At the rear right corner of a router's frame, one part must join a side beam to a cross bar and hold a ball screw's thrust bearings and motor. From the beam's outer face and the bench: the beam is a channel 40 mm deep, open outward between heights 60 and 100. Its end spans heights 40 to 120, with M5 threads 10 mm inward at 50 and 110, and 30 mm inward at 50, 70, 90 and 110. The cross bar runs inward from the same face, with nut slots at heights 10 and 30. The screw is 6 mm outward at height 80. Its bearing pair, 26 mm across and 16 mm long, is shared with a housing on the beam side that takes 8.6 mm of it, must stand 0.4 mm off, and has four M4 screws on 32 (across) x 18 mm. Behind, a NEMA 23 motor stands on spacers, with M5 screws on a 47.14 mm square. A stop buffer with an M4 stud faces forward, 32.8 mm outward at height 112. Thrust reaches 850 N. Forty a year.

The screw's line depends on the bearing seat and the motor holes agreeing, so both belong in one piece and one set-up. It is 9.53 mm 6061-T6 plate, laser-cut, drilled, bored and anodised.

The seat is cut from the beam side, 26 mm wide and 7 mm deep. That is the pair's 16 mm less the housing's 8.6 and the 0.4 mm gap, so the housing's screws clamp the outer rings and not the plate. Behind the seat, 2.5 mm of metal takes the rearward thrust: 850 N over π x 26 x 2.53 mm is 4 MPa in shear. The housing's screws press on the same metal: at 4 kN each, a full tightening for M4, they bring it to about 80 MPa, half of what 6061-T6 bears in shear before it yields. The 21 mm bore clears the inner rings.

The holes for housing, motor and buffer are tapped in the plate, so nobody has to hold a nut inside the beam. The twelve frame holes are 6 mm for M5. That gives 0.5 mm of float each way, to line the bearings up with the ball nut before tightening.

The upper part reaches 40 mm outward to carry the motor's outer screws and the buffer.

CAD program (build123d, mm):

```python
"""Right rear plate, lying on its rear face: x runs outward from the beam's outer face, y is the height above the bench, and the beam side is on top."""

from collections import namedtuple
from build123d import *

PLATE = 9.53
CORNER = 4  # corner radius of the plates
LEAD_IN = 0.5  # chamfer at the mouth of a seat
TAP_RUN_OUT = 2  # drilled beyond the thread
PITCH = {4: 0.7, 5: 0.8, 6: 1, 12: 1}  # coarse threads, and a fine M12
FLOAT_D = 6  # M5 holes of the end plates: 0.5 each way brings a bearing into line with its ball nut
CELL = 20
BEAM_DEEP, BEAM_HIGH = 2 * CELL, 4 * CELL
C_CORES = [(-30, -30), (-30, -10), (-30, 10), (-30, 30), (-10, -30), (-10, 30)]  # the threads in the beam's end, from the middle of its outer face
BLOCK_TOP = 28
Y_HEIGHT = BEAM_DEEP + BEAM_HIGH / 2
CORNER_OUT = 40
CORNER_FOOT = 80
CORNER_SCREWS = [(e, z) for e in (-10, -40, -70) for z in (10, 30)]
Y_STOP_UP = 32
SCREW_OUT = 6
FIXED_BEARING = (10, 26, 8, 15.1)
FIXED_SEAT = 7
FIXED_LIP = 21
HOUSING_HOLES = (32, 18)
MOTOR_HOLES = 47.14
LOW = (Align.CENTER, Align.CENTER, Align.MIN)
HIGH = (Align.CENTER, Align.CENTER, Align.MAX)
Cut = namedtuple("Cut", "how d recess deep", defaults=(0, 0))
Plate = namedtuple("Plate", "outline holes thick", defaults=(PLATE,))
TAP4 = Cut("tap", 4)
TAP5 = Cut("tap", 5)
FLOAT5 = Cut("drill", FLOAT_D)
SEAT_FIXED = Cut("seat", FIXED_LIP, FIXED_BEARING[1], FIXED_SEAT)  # H7


def square(centres, across, up):
    return [(x + a * across / 2, y + b * up / 2) for x, y in centres for a, b in ((-1, -1), (1, -1), (1, 1), (-1, 1))]


def drive_holes(axis):
    """Fixed bearing seat, its housing's screws and the NEMA 23 pattern."""
    return [(SEAT_FIXED, [axis]), (TAP4, square([axis], *HOUSING_HOLES)), (TAP5, square([axis], MOTOR_HOLES, MOTOR_HOLES))]


CORNER_OUTLINE = [(x, y, CORNER) for x, y in ((-CORNER_FOOT, 0), (0, 0), (0, BEAM_DEEP), (CORNER_OUT, BEAM_DEEP), (CORNER_OUT, BEAM_DEEP + BEAM_HIGH),
                                              (-BEAM_DEEP, BEAM_DEEP + BEAM_HIGH), (-BEAM_DEEP, BEAM_DEEP), (-CORNER_FOOT, BEAM_DEEP))]
CORNER_HOLES = [(e, Y_HEIGHT + v) for e, v in C_CORES] + CORNER_SCREWS
Y_STOP = (BLOCK_TOP + PLATE / 2, Y_HEIGHT + Y_STOP_UP)
REAR_PLATE = Plate(CORNER_OUTLINE, [(FLOAT5, CORNER_HOLES), *drive_holes((SCREW_OUT, Y_HEIGHT)), (TAP4, [Y_STOP])])


def rounded_outline(corners):
    with BuildSketch() as outline:
        Polygon(*[(x, y) for x, y, _ in corners], align=None)
        for x, y, radius in corners:
            fillet(outline.vertices().sort_by_distance((x, y, 0))[0], radius)
    return outline.sketch


def tapped(holes):
    """The room that blind tapped holes take."""
    with BuildPart() as room:
        for start, along, d, deep in holes:
            with Locations(Plane(start, z_dir=along)):
                Cylinder(d / 2, deep, align=LOW)
                Cylinder((d - PITCH[d]) / 2, deep + TAP_RUN_OUT, align=LOW)
    return room.part


plate = REAR_PLATE
edge_holes = ()

with BuildPart() as piece:
    extrude(rounded_outline(plate.outline), plate.thick)
    for cut, spots in plate.holes:
        with Locations(*[(x, y, plate.thick) for x, y in spots]):
            Cylinder(cut.d / 2, plate.thick, align=HIGH, mode=Mode.SUBTRACT)
            if cut.recess:
                Cylinder(cut.recess / 2, cut.deep, align=HIGH, mode=Mode.SUBTRACT)
            if cut.how == "seat":
                Cone(cut.recess / 2, cut.recess / 2 + LEAD_IN, LEAD_IN, align=HIGH, mode=Mode.SUBTRACT)
    if edge_holes:
        add(tapped(edge_holes), mode=Mode.SUBTRACT)

result = piece.part
```
